Design the shaft that takes a motor's torque into the first planetary stage of a robot's leg drive. Heights z are in mm from the drive's output face.

- Torque is 4.4 N m continuous and 15.5 N m peak, both ways, at up to 2,300 rpm.
- Three planets of 27 teeth, module 0.8 and 20° stand on a 43.2 mm circle, z 39.5 to 47.5. Backlash is 0.05 mm a mesh, shared equally.
- The rotor's hub has a flat face at z 49. Behind it is a 10 mm bore with two flats 8.5 mm apart. The hub runs in its own bearing at z 51.5 to 56.5.
- The front bearing is 10 × 19 × 5 mm, at z 8.5 to 13.5.
- Between them, z 14.6 to 39.4, a slower gear with a 12 mm bore surrounds the shaft.
- A 3 mm rod runs along the axis at another speed. It carries a 7 mm magnet ring from z 58.
- The gears run in grease.
- 200 are needed a year.

The planets' circle leaves a 21.6 mm pitch diameter, so the pinion has 27 teeth. Each mesh carries 15.5/3/0.0108 = 478 N. Over 7.9 mm of shared width that is about 200 MPa at the root, with a form factor of 2.6. The flanks also need a hard skin, hence 16MnCr5: turned, hobbed, case-hardened, then honed. The journal is ground.

Teeth and shaft are one piece. The teeth run on to z 49, where their end face seats on the hub. Behind it, a 9.97 mm stub with flats 8.47 mm apart takes the torque. Both neighbouring diameters lie below the tooth roots, so the hob can run out at either end.

The long front part carries no torque; it only reaches the front bearing. At 11.7 mm it clears the surrounding gear by 0.15 mm all round, and its step to 10 mm stops the bearing. A 4.5 mm bore leaves 0.75 mm round the rod. The stub ends at z 57.5, 0.5 mm short of the magnet ring.

CAD program (build123d, mm):

```python
"""Input pinion. The rotor's shaft: it runs through the slower gear to the front bearing."""

import math
from build123d import *

X, Y, Z = Vector(1, 0, 0), Vector(0, 1, 0), Vector(0, 0, 1)
FAR = 700  # through all
SLIP = 0.03  # off a pilot or spigot


def disc(d, at=(0, 0)):
    return Face(Wire.make_circle(d / 2, Plane((*at, 0))))


def polar(r, angle, at=(0, 0)):
    return at[0] + r * math.cos(math.radians(angle)), at[1] + r * math.sin(math.radians(angle))


def joined(arcs):
    """The face inside corners (one point) and arcs (three points), with lines between them."""
    edges = []
    for arc, following in zip(arcs, arcs[1:] + arcs[:1]):
        if len(arc) == 3:
            edges.append(Edge.make_three_point_arc(*arc))
        if (following[0] - arc[-1]).length > 1e-6:
            edges.append(Edge.make_line(arc[-1], following[0]))
    return Face(Wire(edges))


def outline(*corners, r=0):
    """A polygon with corners of radius r; a corner's third number is its own radius."""
    points, arcs = [Vector(*c[:2]) for c in corners], []
    for k, (corner, p) in enumerate(zip(corners, points)):
        radius = corner[2] if len(corner) > 2 else r
        a, b = (points[k - 1] - p).normalized(), (points[(k + 1) % len(points)] - p).normalized()
        half = math.radians(a.get_angle(b)) / 2
        if radius and (a + b).length > 1e-6:
            leg = radius / math.tan(half)
            arcs.append((p + a * leg, p + (a + b).normalized() * (radius / math.sin(half) - radius), p + b * leg))
        else:
            arcs.append((p,))
    return joined(arcs)


def rect(u0, u1, v0, v1, r=0):
    return outline((u0, v0), (u1, v0), (u1, v1), (u0, v1), r=r)


def slab(axis, start, end, *faces, mode=Mode.ADD):
    """Extrudes sketches along X (drawn in y, z), Y (in x, z), Z (in x, y) or the normal of a plane."""
    if isinstance(axis, Plane):
        plane, axis = axis, axis.z_dir
    else:
        plane = Plane.YZ if axis == X else Plane.XZ if axis == Y else Plane.XY
    extrude([Pos(axis * min(start, end)) * (plane * face) for face in faces], abs(end - start), dir=axis, mode=mode)


def cut(axis, start, end, *faces):
    slab(axis, start, end, *faces, mode=Mode.SUBTRACT)


def pierce(axis, *faces):
    cut(axis, -FAR, FAR, *faces)


def turned(*profile, on=Plane.XY, mode=Mode.ADD):
    """Revolves a profile of (diameter, z) about the normal of a plane; a third number is a chamfer."""
    points, corners = [Vector(c[0] / 2, c[1]) for c in profile], []
    for k, (corner, p) in enumerate(zip(profile, points)):
        neighbours = points[k - 1], points[(k + 1) % len(points)]
        corners += [(p + (q - p).normalized() * corner[2],) for q in neighbours] if len(corner) > 2 else [(p,)]
    revolve(on * (Plane.XZ * joined(corners)), Axis(on.origin, on.z_dir), mode=mode)


BEARINGS = {"6800": (10, 12.9, 19, 5), "6801": (12, 14.9, 21, 5), "6802": (15, 17.9, 24, 5), "6803": (17, 19.9, 26, 5), "6804": (20, 23.8, 32, 7),
            "RA6008": (60, 68, 76, 8), "30-6": (6, 10, 17, 9)}  # bore, between the rings, outside, width
MODULE = 0.8
SUN = 27
BACKLASH = 0.025  # off each gear: 0.05 a mesh, 10 minutes of arc at the output. The flanks are honed to this after hardening
INPUT_GEARS = (39.5, 47.5)
PINION_SHAFT, PINION_FLATS, PINION_BEARING_Z = 10, 8.5, 8.5
LEG_MAGNETS = (76, 85, 20, 49)  # bore, outside, from, to
LEG_HUB_END = 59.5


def teeth(count, tip, root, thinner):
    """Involute teeth of 20 degrees, the first on +x; tip and root in modules from the pitch circle."""
    pitch = MODULE * count / 2
    base = pitch * math.cos(math.radians(20))

    def half(r):
        roll, own = math.acos(min(base / r, 1)), math.radians(20)
        return math.degrees(math.pi / 2 / count - thinner / 2 / pitch + math.tan(own) - own - math.tan(roll) + roll)

    low, high = pitch - root * MODULE, pitch + tip * MODULE
    start = max(low, base)
    flank, arcs = (start, 0.6 * start + 0.4 * high, high), []
    for k in range(count):
        rising, falling = [[Vector(*polar(r, 360 * k / count + side * half(r))) for r in (low, *flank)] for side in (-1, 1)]
        tooth = [tuple(rising[1:]), tuple(falling[:0:-1])]
        arcs += [(rising[0],), *tooth, (falling[0],)] if low < base else tooth
    return joined(arcs)


def pinion_flats(play):
    return [rect(side * (PINION_FLATS - play) / 2, side * PINION_SHAFT, -PINION_SHAFT, PINION_SHAFT) for side in (1, -1)]


shoulder, start, end = PINION_BEARING_Z + BEARINGS["6800"][3], INPUT_GEARS[0] + 0.1, LEG_MAGNETS[3]
with BuildPart() as part:
    turned((0, PINION_BEARING_Z), (PINION_SHAFT, PINION_BEARING_Z, 0.3), (PINION_SHAFT, shoulder), (11.7, shoulder), (11.7, end), (PINION_SHAFT - SLIP, end),
           (PINION_SHAFT - SLIP, LEG_HUB_END - 2, 0.3), (0, LEG_HUB_END - 2))
    cut(Z, end, LEG_HUB_END, *pinion_flats(SLIP))
    slab(Z, start, end, teeth(SUN, 1, 1.25, BACKLASH))
    pierce(Z, disc(4.5))

result = part.part
```
